Design the second reduction gear of a micro servo. It spins on a 1.4 mm steel shaft, which itself turns slowly through half a turn. Datum: the shaft's axis, at the top of the saddle that carries the gear; mm.

The saddle is a 220-degree arc, radius 2.5 to 3.55, centred on -x. The drive comes from a pinion of 10 teeth, module 0.2, shift +0.45, at x = 5.75, from z = -0.25 to 1.4; ratio 4.8:1. The gear drives a wheel of 28 teeth, module 0.3, shift -0.18, on the same axis as that pinion, from z = 1.45 to 2.85; ratio 2.8:1. Pressure angle is 20 degrees throughout.

The output gear's underside is at z = 3.15 and can press down when someone pushes on the horn. The room is 9.95 across. At 975 rpm it runs light; at stall it takes in 4.2 N and gives out 12 N. Make 200,000 a year, for damp air too.

The ratios give a 48-tooth wheel under a 10-tooth pinion. The 12 N at the pinion is the hard part, so I use nylon with 30% glass, moulded in one piece.

At module 0.2 the standard centre distance is 5.80 mm, but the axes stand 5.75 mm apart. A shift of -0.69 on the wheel brings it in, and also keeps the tips to 9.70 mm in a 9.95 mm room. The face is 1.1 mm, which leaves 0.3 mm below the wheel it drives.

The pinion is module 0.3 with a shift of +0.35, for thick roots. There is 0.54 mm of material between root and bore. It runs up to 0.05 mm below the output gear, so a push on the horn goes straight down through it to the saddle.

Three gate wells, 0.3 mm deep, end at a radius of 2.35 mm, just inside the saddle's track. The bore is 1.44 mm, for free running.

The model, in FreeCAD:

```python
"""Second gear. Its underside lies on z = 0, which is 0.05 mm above the top of the saddle."""

import math
import FreeCAD as App
import Part
from FreeCAD import Vector

UPPER_SEAM = 14.4
DECK_TOP = UPPER_SEAM - 0.8  # the gear deck is sunk, which leaves room for wide teeth
LEAD_IN = 0.15
STAGES = [(0.18, (8, 0.45, 0.9), (53, -0.45, 0.7)), (0.2, (10, 0.45, 0.75), (48, -0.69, 0.6)),
          (0.3, (10, 0.35, 0.65), (28, -0.18, 0.55)), (0.35, (8, 0.35, 0.65), (24, 0.12, 0.65))]
PRESSURE_ANGLE = 20
PINION_THINNING, WHEEL_THINNING = 0, (0.25, 0.1, 0.1, 0.1)  # of a module: all the backlash comes off the wheels, which keeps the pinions' teeth thick
ADDENDUM = 0.95  # of a module: in room air, with all play taken up, every mesh keeps a contact ratio of 1.1
END_PLAY = 0.05  # at each of a stack's three thrust faces: it floats by 0.15
RUN_PLAY, WHEEL_GAP = 0.04, 0.3  # in the gears' precision-moulded bores, and between wheels that overlap
THRUST_H = 0.15
GATE_WELL_D, GATE_WELL_H, GATE_R = 0.9, 0.3, 1.9  # wells sink the gates' stubs below the wheels' faces
FIRST_FACE = 0.7
SECOND_FACE = 1.1
THIRD_FACE = 1.4
FIRST_Z = DECK_TOP + THRUST_H + END_PLAY
SECOND_Z = FIRST_Z + FIRST_FACE + WHEEL_GAP
THIRD_Z = SECOND_Z + SECOND_FACE + WHEEL_GAP
OUTPUT_Z = THIRD_Z + THIRD_FACE + WHEEL_GAP
POT_SHAFT_D = 1.4


def polar(radius, angle):
    return Vector(radius * math.cos(math.radians(angle)), radius * math.sin(math.radians(angle)), 0)


def mouth(d, size):
    """The lead-in of a bore that opens downward."""
    return Part.makeCone(d / 2 + size, d / 2 - size, 2 * size)


def gear_outline(module, teeth, shift, depth, thinning, first_tooth):
    """Involute spur teeth, whose flanks run into fully rounded roots; one tooth points along the angle first_tooth."""
    alpha = math.radians(PRESSURE_ANGLE)
    pitch_r = module * teeth / 2
    base_r, foot_r, tip_r = pitch_r * math.cos(alpha), pitch_r + module * (shift - depth), pitch_r + module * (shift + ADDENDUM)
    radii = [foot_r + (tip_r - foot_r) * (k / 4) ** 1.5 for k in range(5)]

    def roll(r):
        return math.acos(min(base_r / r, 1))

    def half_tooth(r):
        return math.degrees((math.pi / 2 + 2 * shift * math.tan(alpha) - thinning) / teeth + math.tan(alpha) - alpha - math.tan(roll(r)) + roll(r))

    step, foot = 360 / teeth, half_tooth(foot_r)
    # the root arc leaves the flank along its tangent, and is deepest midway between two teeth
    half_gap = math.radians(step / 2 - foot)
    bend = math.pi / 2 - half_gap - roll(foot_r)
    root_r = foot_r * (math.cos(half_gap) - math.sin(half_gap) * math.tan(bend / 2))

    tooth = [(r, -half_tooth(r)) for r in radii]
    tooth += [(tip_r, 0)]
    tooth += [(r, half_tooth(r)) for r in reversed(radii)]
    tooth += [(root_r, step / 2)]
    points = [polar(r, first_tooth + k * step + angle) for k in range(teeth) for r, angle in tooth]
    points.append(points[0])
    # each arc runs through three points and ends where the next one starts
    edges = [Part.Arc(*points[i:i + 3]).toShape() for i in range(0, len(points) - 1, 2)]
    return Part.Face(Part.Wire(edges))


def pinion_outline(stage, toward):
    """The pinion of a stage, with a tooth toward its wheel."""
    module, pinion, _ = STAGES[stage]
    return gear_outline(module, *pinion, PINION_THINNING, toward)


def wheel_outline(stage, toward):
    """The wheel of a stage, with a gap toward its pinion."""
    module, _, wheel = STAGES[stage]
    return gear_outline(module, *wheel, WHEEL_THINNING[stage], toward + 180 / wheel[0])


def gate_places(radius, count):
    return [polar(radius, k * 360 / count) for k in range(count)]


stage = 1
toward = 0
face = SECOND_FACE
height = OUTPUT_Z - END_PLAY - SECOND_Z
shaft_d = POT_SHAFT_D

wheel = wheel_outline(stage, toward).extrude(Vector(0, 0, face))
pinion = pinion_outline(stage + 1, 0 if stage == 1 else 180).extrude(Vector(0, 0, height))
gear = wheel.fuse(pinion).removeSplitter()
gear = gear.cut(Part.makeCylinder((shaft_d + RUN_PLAY) / 2, height))
gear = gear.cut(mouth(shaft_d, LEAD_IN))
for place in gate_places(GATE_R, 3):
    gear = gear.cut(Part.makeCylinder(GATE_WELL_D / 2, GATE_WELL_H, place))

result = gear
Part.show(result)
```
